Design the enclosure that seals the backs of two connectors in a robot's base to IP67; 1,200 are needed a year. They sit on a 3 mm steel plate. From the plate's centre and inner face, with y to the left and z up, the power connector's back is 110 × 34 mm at y = 20 and reaches 15 mm in. Its M4 nuts are at y = −45 and 85, z = ±16. The signal connector's 30 mm nut is at y = −100. The plate has 5.5 mm holes at (−134, 0), (106, 0) and at y = −104, −14 and 76, z = ±38. A 1 mm squeezed gasket lies between. The part stands in a 300 × 96 mm opening, with 145 mm free in depth. Cables leave straight ahead through bought glands with 7 mm necks: M25×1.5 at y = ±32, 29 mm across flats, and M12×1.5 at y = 76.

The box must be tight and take threads from both sides, so I cast it in one piece in A356. At 1,200 a year a gravity die suits it, with 2° of draft for release.

The flange is 254 × 90 mm, which passes the opening with 3 mm above and below. It is 9 mm thick and tapped M5 right through at the eight holes, so the screws go in from outside the plate. Its rim is milled flat for the gasket.

The walls are 5 mm. The cavity is 76 mm deep, which leaves about 60 mm behind the power connector for the cores to bend. The back is 8.5 mm thick as cast. Milled seats, 34 mm across, bring it to 7 mm at the glands. That matches their necks, and clears the 33.5 mm corners of the large ones. The back stands about 86 mm from the plate, well within the depth.

CAD program (CadQuery, mm):

```python
"""Socket box. X runs from the plate into the base; the centre of the plate's inner face is at x = -560, y = 0, z = 105."""

import cadquery as cq

LIGHT_STOCK = 2
GASKET = 1
GLAND_M = 25
EARTH_GLAND_M = 12
GLAND_NECK = 7
SPOT = 1.5
DRAFT = 2
BULKHEAD, BULKHEAD_Z = -560, 105  # the wall that takes the connector plate
BOX_Y, BOX_LENGTH, BOX_WIDTH, BOX_RADIUS = -14, 254, 90, 28
BOX_RIM, BOX_FLANGE, BOX_WALL, BOX_BACK = 19, 9, 5, -476  # closes the backs of both sockets
BOX_SCREWS = [
    (-134, BULKHEAD_Z),
    (-104, BULKHEAD_Z + 38),
    (-14, BULKHEAD_Z + 38),
    (76, BULKHEAD_Z + 38),
    (106, BULKHEAD_Z),
    (76, BULKHEAD_Z - 38),
    (-14, BULKHEAD_Z - 38),
    (-104, BULKHEAD_Z - 38),
]
BUNDLES_Y = (-32, 32)
EARTH_Y = 76
BOX_FACE = BULKHEAD + GASKET


def slab(inset, start, end, edge):
    """The box's plan, moved inward, extruded along X from start to end with draft, and its edges rounded at the end."""
    plan = (
        cq.Sketch()
        .rect(BOX_LENGTH - 2 * inset, BOX_WIDTH - 2 * inset)
        .vertices()
        .fillet(BOX_RADIUS - inset)
    )
    return (
        cq.Workplane("YZ", origin=(start, BOX_Y, BULKHEAD_Z))
        .placeSketch(plan)
        .extrude(end - start, taper=DRAFT)
        .faces(">X")
        .edges()
        .fillet(edge)
    )


def drilled(places, x, d, length):
    """Cylinders along X from x, at places (y, z)."""
    return cq.Workplane("YZ", origin=(x, 0, 0)).pushPoints(places).circle(d / 2).extrude(length)


# outside: the flange and the box on it, with a fillet where they meet
wall_inset = BOX_RIM - BOX_WALL
half_length, half_width = BOX_LENGTH / 2 - wall_inset, BOX_WIDTH / 2 - wall_inset
flange_x = BOX_FACE + BOX_FLANGE
outside = (
    slab(0, BOX_FACE - LIGHT_STOCK, flange_x, 2)
    .union(slab(wall_inset, BOX_FACE, BOX_BACK + SPOT, 5))
    .edges(
        cq.selectors.BoxSelector(
            (flange_x - 0.1, BOX_Y - half_length, BULKHEAD_Z - half_width),
            (flange_x + 0.1, BOX_Y + half_length, BULKHEAD_Z + half_width),
        )
    )
    .fillet(2)
)

room = slab(BOX_RIM, BOX_FACE - LIGHT_STOCK, BOX_BACK - GLAND_NECK, 3)

# rim
stock = (
    cq.Workplane("YZ", origin=(BOX_FACE, BOX_Y, BULKHEAD_Z))
    .rect(BOX_LENGTH + 18, BOX_WIDTH + 20)
    .extrude(-LIGHT_STOCK)
)

BOX_GLANDS = [(y, BULKHEAD_Z) for y in BUNDLES_Y]
BOX_EARTH = [(EARTH_Y, BULKHEAD_Z)]

result = (
    outside.cut(room)
    .cut(stock)
    .cut(drilled(BOX_GLANDS + BOX_EARTH, BOX_BACK, 34, SPOT + 1))  # gland seats
    .cut(drilled(BOX_SCREWS, BOX_FACE, 5, BOX_FLANGE + 1))  # screws
    .cut(drilled(BOX_GLANDS, BOX_BACK, GLAND_M, -(GLAND_NECK + 1)))  # glands
    .cut(drilled(BOX_EARTH, BOX_BACK, EARTH_GLAND_M, -(GLAND_NECK + 1)))  # earth gland
)
```
